The upper body of a fogging robot is an oval column, split along the middle plane. Design its left half. Origin: on the floor under the axle's middle; x forward, z up.

- Outline at the top, about x = 28: 213 mm behind, 205 ahead, 146 to the side. A dished top sits there, on a plane at z = 969 over x = 26 that falls 5.5° toward the front.
- Lower down, the column passes through a sloping cover. That cover's edge runs through (x, z) = (-180, 984), (-86, 914), (19, 817), (132, 672) and (243, 447). No gap may show below it.
- Inside, a steel deck at z = 930 reaches y = 138 between x = -22 and 72. The column is held there.
- People lean on it with 100 N. It is wiped daily and stands in peroxide fog.
- 150 a year, painted to match its neighbours.

A shell this large, at 150 a year, suits vacuum forming: 5 mm ABS sheet over a single-sided mould, trimmed on a router and painted. The sheet stretches some 1.7 times on the way, which leaves a wall of about 3 mm.

The half comes off its mould sideways. Walls square to the middle plane would grip the mould, so the plan leans in by 1.5° from both seams. The column also widens downward, from 146 mm to the side at the top to about 155 where the shell ends beside x = 28.

The top edge is one straight cut at 5.5°, so the dished top lands on it all round. The lower edge follows the sloping cover some 30 to 70 mm beneath its line. That hides the trim, and nothing more is formed than needed: the shell is short at the back and long at the front.

Beside the deck about 4 to 7 mm stay free inside the wall. The shell itself has no fixing: two ABS cleats, bonded inside it near x = -6 and 60, stand on the deck and are screwed to it from below. The seam edge stops 0.075 mm short of the middle plane, which is half of a bond line.

CAD program (CadQuery, mm):

```python
"""Left column."""

import math
import cadquery as cq

WALL = 3
BOND = 0.15
DRAFT = 1.5  # of the covers, from their parting
OVAL = 2.4
COLUMN_X = 28  # the column's widest line
COLUMN_ROWS = [(380, 268, 212, 172, OVAL), (540, 253, 210, 165, OVAL), (700, 238, 208, 158, OVAL), (860, 223, 206, 151, OVAL), (1020, 208, 204, 144, OVAL)]
COLUMN_FOOT = [(-215, 960), (-170, 950), (-20, 822), (110, 660), (225, 415), (260, 415)]  # its lower edge, inside the sloping cover
RIM_Z = 988
RIM_TILT = 5.5
RIM_H = 19
RIM = cq.Location((COLUMN_X, 0, RIM_Z), (0, 1, 0), RIM_TILT)


def heading(angle):
    """The level unit vector at an angle from the nose."""
    return cq.Vector(math.cos(math.radians(angle)), math.sin(math.radians(angle)), 0)


def plan_point(t, behind, ahead, half, n):
    """The point of a plan at the angle t from the nose. Each quarter leans in by the draft from both partings."""
    c, s = (math.copysign(abs(round(v, 12)) ** (2 / n), v) for v in (math.cos(t), math.sin(t)))
    length, lean = ahead if c > 0 else behind, math.tan(math.radians(DRAFT))
    return cq.Vector((length - lean * half * abs(s)) * c, (half - lean * length * abs(c)) * s, 0)


def plan_points(behind, ahead, half, n, steps=8):
    """Points at even steps round a plan, anticlockwise from the nose, each with its outward normal."""
    found = []
    for quarter in range(4):
        fine = [plan_point((quarter + (1 - math.cos(k * math.pi / 300)) / 2) * math.pi / 2, behind, ahead, half, n) for k in range(301)]
        run = [0]
        for a, b in zip(fine, fine[1:]):
            run.append(run[-1] + (b - a).Length)
        found.append((fine[0], heading(90 * quarter)))
        for k in range(1, steps):
            s = run[-1] * k / steps
            i = max(j for j, r in enumerate(run) if r <= s)
            way = (fine[i + 1] - fine[i]).normalized()
            found.append((fine[i] + way * (s - run[i]), cq.Vector(way.y, -way.x, 0)))
    return found


def half_wire(points, side):
    """The half of a plan that lies toward side (0 ahead, 90 left, 180 behind, 270 right), closed along its parting."""
    first = (side // 90 - 1) * len(points) // 4
    arc = [points[(first + k) % len(points)] for k in range(len(points) // 2 + 1)]
    ways = [heading(side + turn) * (a - b).Length for turn, a, b in ((DRAFT, arc[0], arc[1]), (180 - DRAFT, arc[-1], arc[-2]))]
    curve = cq.Edge.makeSpline(arc, tangents=ways, parameters=list(range(len(arc))), scale=False)
    return cq.Wire.assembleEdges([curve, cq.Edge.makeLine(arc[-1], arc[0])])


def skin(rows, side, inset=0, x=0):
    """Half of a body lofted through its rows, less inset square to its surface."""
    plans, wires = [plan_points(*row[1:]) for row in rows], []
    for k, row in enumerate(rows):
        below, above = max(k - 1, 0), min(k + 1, len(rows) - 1)
        leans = [(b[0] - a[0]).dot(p[1]) / (rows[above][0] - rows[below][0]) for a, p, b in zip(plans[below], plans[k], plans[above])]
        wires.append(half_wire([p - n * (inset * math.hypot(1, lean)) + cq.Vector(x, 0, row[0]) for (p, n), lean in zip(plans[k], leans)], side))
    return cq.Workplane(obj=cq.Solid.makeLoft(wires))


def column_body(inset=0):
    return skin(COLUMN_ROWS, 270, inset, x=COLUMN_X)


def column_top():
    """The line from the side on which the dished top sits."""
    ends = [(RIM * cq.Location((x, 0, -RIM_H - BOND))).toTuple()[0] for x in (240, -240)]
    return [(x, z) for x, _, z in ends]


def make_right_column():
    outline = (
        cq.Workplane("XZ", origin=(0, -BOND / 2, 0))
        .polyline(COLUMN_FOOT + column_top())
        .close()
        .extrude(300)
        .edges("|Y")
        .filter(lambda e: -200 < e.Center().x < 200)  # the three upper bends of the foot
        .fillet(30)
    )
    return column_body().intersect(outline).cut(column_body(WALL))


result = make_right_column().mirror("XZ")
```
